- Joins the rod of an air cylinder to a slotted holder in the customer's machine.
- Datum: the face that meets the lock nut on the rod.
- Rod: M10 × 1.25, reaching 18 mm in. The lock nut is 17 mm across flats, and the coupling must be held while it is jammed.
- Holder: takes a round head, 10 mm in diameter and 2 mm thick, with a groove behind it 1.5 mm wide and 8 mm in diameter.
- Length available: 50 mm from the datum.
- Load: 491 N push, 412 N pull, and up to 41 N sideways.
- Cleanroom; it is handled when the unit is fitted.
- Needed: 800 a year.

The holder fixes the head; the rest joins it to the rod. In pull, a slotted plate covers at least half of the ring between 8 and 9.6 mm, where the broken rim begins, or 11 mm², so it bears at 412 / 11 = 37 MPa. The 8 mm neck averages at most 491 / 50 = 10 MPa. Stainless 303 takes both easily, needs no plating that could flake, and is passivated after turning.

The body is 16 mm in diameter, leaving 3 mm around the M10 thread, or 2 mm at the flats. The thread is 20 mm deep, so the rod stops on the lock nut and not on the bottom of the hole. The drilled point ends within the 25 mm long body, which leaves head and neck solid.

A 10 mm collar, 3.5 mm long, stands between the body and the groove. Total length is 32 mm.

Two flats, 14 mm apart and 6 mm long, sit right at the nut, where the second spanner is needed.

Both rims of the groove and the edges of the flats are broken by 0.2 mm. Left sharp, they could cut the hand that fits the unit; the head would bear on 14 mm² at 29 MPa, a gain that 303 doesn't need.

The part in build123d (millimetres):

```python
"""Coupling."""

from math import radians, tan
from build123d import *

EDGE = 0.3
BREAK = 0.2  # on both rims of the groove and the edges of the flats
ROD_D = 10
COUPLING_D = 16
COUPLING_L = 25
COUPLING_AF = 14
COUPLING_FLAT_L = 6
HEAD_D, COLLAR_L, NECK_D, NECK_W, HEAD_L, HEAD_CHAMFER, CENTRE_D = 10, 3.5, 8, 1.5, 7, 0.5, 1.8
COUPLING_TAP, COUPLING_DRILL = 20, 22
TAP_DRILLS = {2.5: 2.05, 3: 2.5, 4: 3.3, 5: 4.2, 8: 7, 10: 8.8}


def half_section(points):
    """A closed outline of (radius, z), to be revolved about Z."""
    with BuildSketch(Plane.XZ) as section:
        Polygon(*points, align=None)
    return section.sketch


def groove_section(bottom, outside, width):
    """A turned groove from z = 0 up, with both rims broken."""
    neck, rim = bottom / 2, outside / 2
    return half_section([(neck, 0), (rim - BREAK, 0), (rim + BREAK, -2 * BREAK),
                         (rim + BREAK, width + 2 * BREAK), (rim - BREAK, width), (neck, width)])


def point_length(diameter, angle=118):
    return diameter / 2 / tan(radians(angle / 2))


def drilled(*steps, angle=180, lead_in=0):
    """A stepped hole down from z = 0; each step is (diameter, depth)."""
    points, top = [(0, 0), *([(steps[0][0] / 2 + lead_in, 0)] if lead_in else [])], lead_in
    for diameter, depth in steps:
        points += [(diameter / 2, -top), (diameter / 2, -depth)]
        top = depth
    with BuildPart() as hole:
        revolve(half_section([*points, (0, -top - point_length(diameter, angle))]), Axis.Z)
    return hole.part


def spanner_flat(across_flats, diameter, length):
    """What is taken off one side of a round, from z = 0 up, for a flat with broken edges."""
    flat, r = across_flats / 2, diameter / 2
    corner = (r ** 2 - flat ** 2) ** 0.5
    side = corner - BREAK
    fall = (diameter - side) * corner / (r + flat)  # this slope halves the angle between flat and round
    with BuildPart() as cut:
        with BuildSketch():
            Polygon((-diameter, flat - fall), (-side, flat), (side, flat), (diameter, flat - fall),
                    (diameter, diameter), (-diameter, diameter), align=None)
        extrude(amount=length + 2 * BREAK)
        with BuildSketch(Plane.YZ):  # the edge at the end face
            Polygon((flat - BREAK, 0), (flat + BREAK, 0), (flat + BREAK, 2 * BREAK), align=None)
        extrude(amount=r, both=True)
        # The step at the flat's end stays, with its rim broken
        revolve(half_section([(0, length), (r - BREAK, length), (r + BREAK, length + 2 * BREAK), (0, length + 2 * BREAK)]),
                Axis.Z, mode=Mode.SUBTRACT)
    return cut.part


COUPLING_END = COUPLING_L + HEAD_L
COUPLING_OUTSIDE = [(COUPLING_D / 2 - EDGE, 0), (COUPLING_D / 2, EDGE), (COUPLING_D / 2, COUPLING_L - EDGE), (COUPLING_D / 2 - EDGE, COUPLING_L),
                    (HEAD_D / 2 + EDGE, COUPLING_L), (HEAD_D / 2, COUPLING_L + EDGE),
                    (HEAD_D / 2, COUPLING_END - HEAD_CHAMFER), (HEAD_D / 2 - HEAD_CHAMFER, COUPLING_END)]

thread = drilled((ROD_D, COUPLING_TAP), (TAP_DRILLS[ROD_D], COUPLING_DRILL), angle=140, lead_in=EDGE)
flat = spanner_flat(COUPLING_AF, COUPLING_D, COUPLING_FLAT_L)
with BuildPart() as coupling:
    revolve(half_section([(0, 0), *COUPLING_OUTSIDE, (CENTRE_D / 2, COUPLING_END), (0, COUPLING_END - point_length(CENTRE_D, 120))]), Axis.Z)
    revolve(Pos(0, 0, COUPLING_L + COLLAR_L) * groove_section(NECK_D, HEAD_D, NECK_W), Axis.Z, mode=Mode.SUBTRACT)
    with PolarLocations(0, 2):
        add(flat, mode=Mode.SUBTRACT)
    add(thread, rotation=(180, 0, 0), mode=Mode.SUBTRACT)

result = coupling.part
```
